A service hatch over the fuses and controllers of a firefighting robot has to keep out spray and hose water, and this is its seal. The deck opening is 345 × 240 mm with 12 mm corner radii, and the flat hatch above it measures 395 × 290 mm, centred on it. Round posts of 7.1 mm diameter hold the hatch 4 mm above the deck. From the centre they stand at (±185, ±132.5), (±185, 0) and (−0.5, ±132.5) mm. The hatch comes off often, and the seal should stay on the deck when it does. One per robot, so 60 a year.

The posts fix the closed gap at 4 mm, so the seal must be thicker than that and soft. I use closed-cell EPDM foam 6 mm thick. The posts stop the hatch when the foam is squeezed by a third, however hard someone turns the screws. Closed cells keep water from soaking through, and an adhesive face holds the seal to the deck when the hatch is lifted.

It is one closed frame, cut flat from sheet, with no joints to leak. It fills the whole 25 mm between the edge of the opening and the edge of the hatch. The eight holes are 7.5 mm, just over the posts, so the foam lies flat round them. That leaves nearly 9 mm of foam on each side of every post, and water has no short way past.

The part in FreeCAD (millimetres):

```python
"""Rear hatch gasket, drawn in the robot's coordinates: the centre of the opening is at x = 592.5, y = 0, and the face that sticks to the deck at z = 740."""

import FreeCAD as App
import Part
from FreeCAD import Vector

FOAM = 6
CLINCH_D = {5: 7.1, 6: 8.7}  # self-clinching standoffs
DECK_T = 2
RAISED_Z = 738
HATCHES = {"Rear": (420, 765, 120, [592])}
HATCH_RIM = 25


def rounded(length, width, radius, height):
    box = Part.makeBox(length, width, height, Vector(-length / 2, -width / 2, 0))
    corners = [e for e in box.Edges if e.BoundBox.ZLength > height / 2]
    return box.makeFillet(radius, corners)


def drill(shape, points, d):
    """Holes at points of the sheet, right through."""
    z = shape.BoundBox.ZMin - 1
    depth = shape.BoundBox.ZLength + 2
    return shape.cut([Part.makeCylinder(d / 2, depth, Vector(x, y, z)) for x, y in points])


def hatch_screws(name):
    start, end, half, between = HATCHES[name]
    ends, side = (start - HATCH_RIM / 2, end + HATCH_RIM / 2), half + HATCH_RIM / 2
    return [(x, way * side) for x in (*ends, *between) for way in (-1, 1)] + [(x, 0) for x in ends]


def hatch_outline(name, out, z, height):
    """A block with the outline of a hatch, out mm round its opening."""
    start, end, half, _ = HATCHES[name]
    block = rounded(end - start + 2 * out, 2 * (half + out), 12, height)
    return block.translated(Vector((start + end) / 2, 0, z))


def make_hatch_gasket(name):
    z = RAISED_Z + DECK_T
    gasket = hatch_outline(name, HATCH_RIM, z, FOAM)
    gasket = gasket.cut(hatch_outline(name, 0, z - 1, FOAM + 2))
    return drill(gasket, hatch_screws(name), CLINCH_D[5] + 0.4)


result = make_hatch_gasket("Rear")
Part.show(result)
```
